Removable lid over a drone's flight electronics; satellite and radio signals pass through it. Datum: centre of the rim's underside, z up, nose at -y; mm.
- Sits on a foam ring reaching from 2 outside to 3 inside a barrel outline of 160 x 215 (arcs: sides R300, ends R150, corners R38).
- The shell's lip stands inside, 3.5 within that outline, up to z = 2.
- Two clamps on the x axis hold it. Each has a pocket 26.4 wide, reaching out to x = ±90.5, with its roof at z = 1.7.
- Below it: flight controller 36 x 50 at the centre, top at z = 14.5; receiver of 44 diameter at y = -75, top at z = 7; radios to z = 5; screw heads at (±44, ±85) to z = 3.7.
- Sun, light rain, rotor wash.
- 150 a year.

Metal or carbon would shade the receiver, so the lid is plastic; ASA stands the sun. At this number a vacuum-forming tool is enough.

The sheet is 1.7 mm thick. It keeps that in the flat rim and in the two ears, which fill the clamps' pockets in height. The ears are 26 mm wide and end at x = ±90, so they locate the lid with little play.

The dome has about 1.22 times the area of its outline, so it thins to 1.4 mm on average as it is formed; the program shows it as an even 1.5 mm. It stands 20 mm high. That leaves 4 mm over the middle of the flight controller. Walls leaning 12° and a 10 mm shoulder radius help the sheet draw evenly and leave the tool. The top is a shallow crown of 1,000 mm radius, which stiffens it and sheds water.

The rim runs 2 mm outside the outline, flush with the foam. It is routed after forming.

CAD program (build123d, mm):

```python
"""Canopy."""

import math
from build123d import *

SKIN = 1.5
CANOPY_W, CANOPY_L, CANOPY_H = 160, 215, 20
CANOPY_SIDE_R, CANOPY_END_R, CANOPY_CORNER_R = 300, 150, 38
CANOPY_CROWN_R, CANOPY_SHOULDER_R, CANOPY_DRAFT = 1000, 10, 12
CANOPY_FLANGE, EAR_W, EAR_REACH = 2, 26, 90
CANOPY_SHEET = 1.7  # the dome thins as it is drawn; rim and ears keep the sheet's thickness


def canopy_plan(inset=0):
    """A barrel shape of four long arcs and four corner arcs."""
    side, end = Vector(CANOPY_W / 2 - CANOPY_SIDE_R, 0), Vector(0, CANOPY_L / 2 - CANOPY_END_R)  # centres of the long arcs
    to_side, to_end, apart = CANOPY_SIDE_R - CANOPY_CORNER_R, CANOPY_END_R - CANOPY_CORNER_R, (end - side).length
    turn = math.degrees(math.acos((to_side**2 + apart**2 - to_end**2) / (2 * to_side * apart)))
    corner = side + (end - side).normalized().rotate(Axis.Z, turn) * to_side
    a, b = (corner + (corner - centre).normalized() * (CANOPY_CORNER_R - inset) for centre in (side, end))
    with BuildSketch() as sketch:
        with BuildLine():
            RadiusArc((a.X, -a.Y), a, inset - CANOPY_SIDE_R)
            RadiusArc(a, b, inset - CANOPY_CORNER_R)
            RadiusArc(b, (-b.X, b.Y), inset - CANOPY_END_R)
            RadiusArc((-b.X, b.Y), (-a.X, a.Y), inset - CANOPY_CORNER_R)
            RadiusArc((-a.X, a.Y), -a, inset - CANOPY_SIDE_R)
            RadiusArc(-a, -b, inset - CANOPY_CORNER_R)
            RadiusArc(-b, (b.X, -b.Y), inset - CANOPY_END_R)
            RadiusArc((b.X, -b.Y), (a.X, -a.Y), inset - CANOPY_CORNER_R)
        make_face()
    return sketch.sketch


def canopy_dome(wall):
    """The canopy's outside, or with wall its inside, on z = 0."""
    lean = math.tan(math.radians(CANOPY_DRAFT))
    plans = [Pos(0, 0, z) * canopy_plan(wall + z * lean) for z in (0, CANOPY_H + 2)]
    with BuildPart() as dome:
        loft(plans, ruled=True)
        with Locations((0, 0, CANOPY_H - CANOPY_CROWN_R)):
            Sphere(CANOPY_CROWN_R - wall, rotation=(90, 0, 0), mode=Mode.INTERSECT)
        fillet(dome.faces().filter_by(GeomType.SPHERE)[0].edges(), CANOPY_SHOULDER_R - wall)
    return dome.part


def canopy_rim():
    plan = canopy_plan(-CANOPY_FLANGE)
    with BuildSketch() as sketch:
        add(plan)
        Rectangle(2 * EAR_REACH, EAR_W)
        fillet([v for v in sketch.vertices() if abs(abs(v.Y) - EAR_W / 2) < 0.01], 2.2)
    return sketch.sketch


outside, inside, rim = canopy_dome(0), canopy_dome(SKIN), canopy_rim()
with BuildPart() as canopy:
    add(outside)
    extrude(rim, amount=CANOPY_SHEET, dir=(0, 0, 1))
    add(inside, mode=Mode.SUBTRACT)

result = canopy.part
```
